A satellite receiver with a compass sits in a round housing above a drone's tail, and this post carries it. The compass should be at least 30 mm above the roof, away from the battery's leads. On the roof is a flat round seat about 30 mm across, with a 13.4 mm hole in its centre and three M3 threads on a 23 mm circle. The housing above has a 13.4 mm hole, 7 mm deep, in its underside. The receiver's 3 mm lead must pass down through the post with its six-way GH plug already fitted. Housing and receiver weigh only tens of grams, but hands will catch the post outdoors. Each of the 100 aircraft built in a year has one.

Next to a compass the post must not be magnetic, and hands will knock it. 6061-T6 meets both, and the shape is round, so I turn it and paint it.

The plug settles the inside: a 10.5 mm bore runs from end to end. Round it, a 13 mm pilot 5 mm long at each end centres the post in the roof and in the housing, with 0.2 mm of play all round. The body is 35 mm high from the seat to the housing and tapers from 16.5 to 14.5 mm, so the wall is thickest at the foot, where a knock bends it most.

A 30 mm flange, 2.5 mm thick, has three 3.4 mm holes on the 23 mm circle. A 5.7 mm button head there just clears the body, by 0.4 mm. The post can thus be unscrewed, while the housing is bonded to its upper pilot.

The model, in CadQuery:

```python
"""Mast."""

import math
import cadquery as cq


def polar(radius, angle):
    return radius * math.cos(math.radians(angle)), radius * math.sin(math.radians(angle))


def ring(diameter, count, first=45):
    return [polar(diameter / 2, first + 360 * k / count) for k in range(count)]


CLEAR = {2: 2.4, 3: 3.4, 4: 4.5}
MAST_FOOT = 30
MAST_T = 2.5
MAST_PCD = 23
MAST_D, MAST_H, MAST_PILOT, MAST_BORE, MAST_ENDS = (16.5, 14.5), 35, 13, 10.5, 5  # the bore passes the receiver's GH-6 plug

bore, pilot, top = MAST_BORE / 2, MAST_PILOT / 2, MAST_H + MAST_ENDS
mast = (
    cq.Workplane("XZ")
    .polyline([
        (bore, -MAST_ENDS), (pilot - 0.5, -MAST_ENDS), (pilot, 0.5 - MAST_ENDS), (pilot, 0),
        (MAST_FOOT / 2, 0), (MAST_FOOT / 2, MAST_T), (MAST_D[0] / 2, MAST_T),
        (MAST_D[1] / 2, MAST_H), (pilot, MAST_H), (pilot, top - 0.5), (pilot - 0.5, top), (bore, top),
    ])
    .close()
    .revolve(360, (0, 0), (0, 1))
    .copyWorkplane(cq.Workplane("XY", origin=(0, 0, MAST_T)))
    .pushPoints(ring(MAST_PCD, 3, 90))
    .hole(CLEAR[3], MAST_T)
)

result = mast
```
